On a steriliser's lid one wheel moves four locking pins, and a safety bolt must block it while there is pressure. Heights are from the top of the lid's dome; angles are anticlockwise from above, with the lock shut.

- The wheel turns on a fixed axle in bushes 22 mm outside. A 38 mm hub for them stands on top. The lower bush's flange ends at height 7.
- Four links lie on the wheel at height 13. They pivot at radius 45, at 45, 135, 225 and 315°, on shoulder screws with M6 threads.
- An actuator, pivoted on the lid at radius 213, at 98°, pushes to lock and pulls to unlock with up to 500 N on a 16 mm post that stands on the wheel at radius 72, at -24°. Unlocking turns the wheel 65° anticlockwise.
- The 8 mm bolt stands at radius 135, at -11°. Its top is at height 6, or 12 when pressure lifts it. It must be free to rise once the wheel is within 11° of locked, and then stop it from turning back more than 12°.
- Withdrawn pins reach in to radius 155.
- Warm, occasionally damp air. 300 a year.

The pivots, the post's seat and the bolt's catch fit in one plane, so the wheel is one flat piece: 304 sheet, 6 mm thick, laser cut. It fills the space from the bush's flange at height 7 to the links at 13, and gives the M6 threads 6 mm of metal.

The disc is 170 mm across. The actuator's post reaches radius 80, which leaves 5 mm outside it for the weld. The central bore is reamed after the hub is welded on, so that both take the bushes in line.

For the bolt, an arm 28 mm wide grows out of the disc at -30°. Its round end is centred on the bolt's radius and reaches 149 mm, 6 mm short of the withdrawn pins. Turned back, it meets the raised bolt after 11.3°, inside the allowed window. The bolt then overlaps 5 mm of its thickness; lowered, it passes 1 mm underneath.

There the actuator's lever is 58 mm, so the bolt takes 500 x 58 / 135 = 215 N. At the disc's edge, 50 mm inward, the arm sees 215 x 50 / (6 x 28² / 6) = 14 MPa.

CAD program (FreeCAD, mm):

```python
"""Lock wheel, with the lock shut. z = 0 is its underside, at height 7 above the dome's top."""

from math import cos, radians, sin, sqrt

import FreeCAD as App
import Part
from FreeCAD import Vector

LUG_ANGLES = (45, 135, 225, 315)
BUSH_OD = 22
CRANK = 45
WHEEL_D = 170
WHEEL_T = 6
BOLT_R = 135
BOLT_D = 8
CATCH_ANGLE = -30  # the wheel's catch arm, locked; it is clear of the bolt once the wheel is within 11° of locked


def polar(r, angle):
    return Vector(r * cos(radians(angle)), r * sin(radians(angle)), 0)


# The outline, drawn with the catch arm along +x and then turned to its angle
wheel_r = WHEEL_D / 2
arm_r = 3.5 * BOLT_D / 2
root_x = sqrt(wheel_r**2 - arm_r**2)  # where the arm's sides meet the rim

root_low = Vector(root_x, -arm_r, 0)
root_high = Vector(root_x, arm_r, 0)
end_low = Vector(BOLT_R, -arm_r, 0)
end_high = Vector(BOLT_R, arm_r, 0)

outline = Part.Wire([
    Part.LineSegment(root_low, end_low).toShape(),
    Part.Arc(end_low, Vector(BOLT_R + arm_r, 0, 0), end_high).toShape(),
    Part.LineSegment(end_high, root_high).toShape(),
    Part.Arc(root_high, Vector(-wheel_r, 0, 0), root_low).toShape(),
])
outline.rotate(Vector(0, 0, 0), Vector(0, 0, 1), CATCH_ANGLE)
wheel = Part.Face(outline).extrude(Vector(0, 0, WHEEL_T))

holes = [Part.makeCylinder(BUSH_OD / 2, WHEEL_T)]
for angle in LUG_ANGLES:
    holes.append(Part.makeCylinder(6 / 2, WHEEL_T, polar(CRANK, angle)))
wheel = wheel.cut(holes)

result = wheel
Part.show(result)
```
